A selector valve in a laboratory burette is switched by hand between "spout" and "return". This part turns its spindle, shows the setting and ends the travel.
- Spindle: 10 mm across, standing 15.5 mm out of the boss's face. A flat 3.5 mm from the axis runs along it. A 2 mm cross hole, square to the flat, lies 9.5 mm from the face.
- Boss: 29 mm across, bore 25 mm. A stop lug in its rear stands 5 mm out of the face. It is 8 mm wide and lies between radii of 8 and 12.6 mm.
- At "spout" the flat faces up and the part must point forward. At "return", a quarter turn on, it must point down.
- As the valve wears, the spindle is drawn in by up to 2 mm.
- Torque: up to 0.3 N m.
- Steamed at 121 °C while fitted.
- 2,000 a year.

The knob has to point, drive a flatted spindle and stop on one lug at both ends. I mould it in PP, which bears the steam. Its plan is a drop of 15 mm radius with the point reaching 18 mm, so its shape shows the setting.

It is a hollow shell with 2 mm walls and a hub in the middle. The hub's bore fits the flatted spindle closely over its last 2.9 mm, then widens toward the mouth so that the core draws out. A 2 mm pin, 14 mm long, holds the knob on. Its hole is drilled after moulding, through the outer wall and the hub.

Two ribs inside meet the lug's sides, one at each end of the quarter turn. At 0.3 N m the lug presses on a rib with 300 / 10 = 30 N.

The bore ends 13.5 mm inside the rim, on a spindle of 15.5 mm. That leaves 2 mm in front of the boss, which is what the wearing valve needs.

The part in build123d (millimetres):

```python
"""Knob. Its z is the spindle's axis, its -x the spindle's flat.

z = 0 is the rim, 2 in front of the boss's face. KNOB_X, KNOB_PIN_X and STEM_END
count from the valve's middle, 32.5 behind that face.
"""

from math import acos, cos, degrees, radians, sin, tan
from build123d import *

DRAFT = 1
LIGHT = 0.02
AXIS_Z = 28
PLUG_D = 10
KNOB_X = 34.5
KNOB_R = 15
KNOB_L = 19
KNOB_POINT = 18.5
KNOB_WALL = 2
STEM_END = 48
FLAT_Z = 3.5
STOP_W = 8
KNOB_PIN_X = 42
KNOB_PIN_L = 14
PIN_D = 2


def outline(points, plane=Plane.XY):
    """A polygon; a third number rounds that corner."""
    with BuildSketch(plane) as sketch:
        Polygon(*[p[:2] for p in points], align=None)
        for x, y, radius in (p for p in points if len(p) == 3):
            fillet(sketch.vertices().sort_by_distance((x, y, 0))[0], radius)
    return sketch.sketch


def revolved(profile):
    """A profile of (radius, height) turned about z."""
    with BuildPart() as body:
        revolve(outline(profile, Plane.XZ), Axis.Z)
    return body.part


def rod(d, start, end, at=(0, 0), draft=0.0):
    """An upright round; with draft it narrows from start to end."""
    r = d / 2
    return Pos(*at) * revolved([(0, start), (r, start), (r - abs(end - start) * tan(radians(draft)), end), (0, end)])


def drilled(d, depth):
    """A blind hole from z = 0 up, with the drill's point."""
    return revolved([(0, 0), (d / 2, 0), (d / 2, depth), (0, depth + 0.3 * d)])


def toward(way, at=(0, 0, AXIS_Z)):
    """Puts a piece's z along a level direction."""
    return Pos(at) * {"-y": Rot(90, 0, 0), "+y": Rot(-90, 0, 0), "+x": Rot(0, 90, 0), "-x": Rot(0, -90, 0)}[way]


def polar(r, angle):
    return r * cos(radians(angle)), r * sin(radians(angle))


PLUG_R = PLUG_D / 2


def knob_body(inset):
    """A drop, pointing to -y."""
    r, point = KNOB_R - inset, KNOB_POINT * (1 - inset / KNOB_R)
    x, y = polar(r, -90 + degrees(acos(r / point)))
    with BuildPart() as body:
        with BuildSketch() as drop:
            with BuildLine():
                ThreePointArc((x, y), (0, r), (-x, y))
                Polyline((-x, y), (0, -point), (x, y))
            make_face()
            fillet(drop.vertices().sort_by(Axis.Y)[0], 2)
        extrude(amount=KNOB_L - inset, taper=1.5)
        fillet(body.edges().group_by(Axis.Z)[-1], 1)
    return body.part


KNOB_PIN_HOLE, KNOB_PIN_DEPTH = PIN_D + 0.15, KNOB_R + KNOB_PIN_L / 2 + 1
pinned = True

hub, floor, ceiling, seat = 0.5, STEM_END - KNOB_X, KNOB_L - KNOB_WALL, 2.9
with BuildPart() as knob:
    add(knob_body(0))
    add(knob_body(KNOB_WALL), mode=Mode.SUBTRACT)
    add(rod(KNOB_PIN_L + 0.4, ceiling + 0.5, hub, draft=0.6))
    for at, turn in (((-STOP_W / 2 - 1.1, 8.4), 90), ((8.4, -STOP_W / 2 - 1.1), 0)):  # ribs that meet the stop
        with BuildSketch(Plane.XY.offset(ceiling + 0.5)):
            with Locations(at):
                Rectangle(9, 2.5, rotation=turn)
        extrude(amount=-ceiling, taper=0.5)
    with BuildSketch(Plane.XY.offset(floor - seat)) as flatted:
        Circle(PLUG_R + LIGHT)
        with Locations((-LIGHT - FLAT_Z - PLUG_D / 2, 0)):
            Rectangle(PLUG_D, PLUG_D, mode=Mode.SUBTRACT)
    extrude(amount=seat, mode=Mode.SUBTRACT)
    extrude(flatted.sketch, hub - floor + seat, taper=-0.6, mode=Mode.SUBTRACT)
    add(rod(6.5, floor, ceiling, draft=DRAFT), mode=Mode.SUBTRACT)
    if pinned:  # from below
        add(toward("-x", (KNOB_R, 0, KNOB_PIN_X - KNOB_X)) * drilled(KNOB_PIN_HOLE, KNOB_PIN_DEPTH), mode=Mode.SUBTRACT)

result = knob.part
```
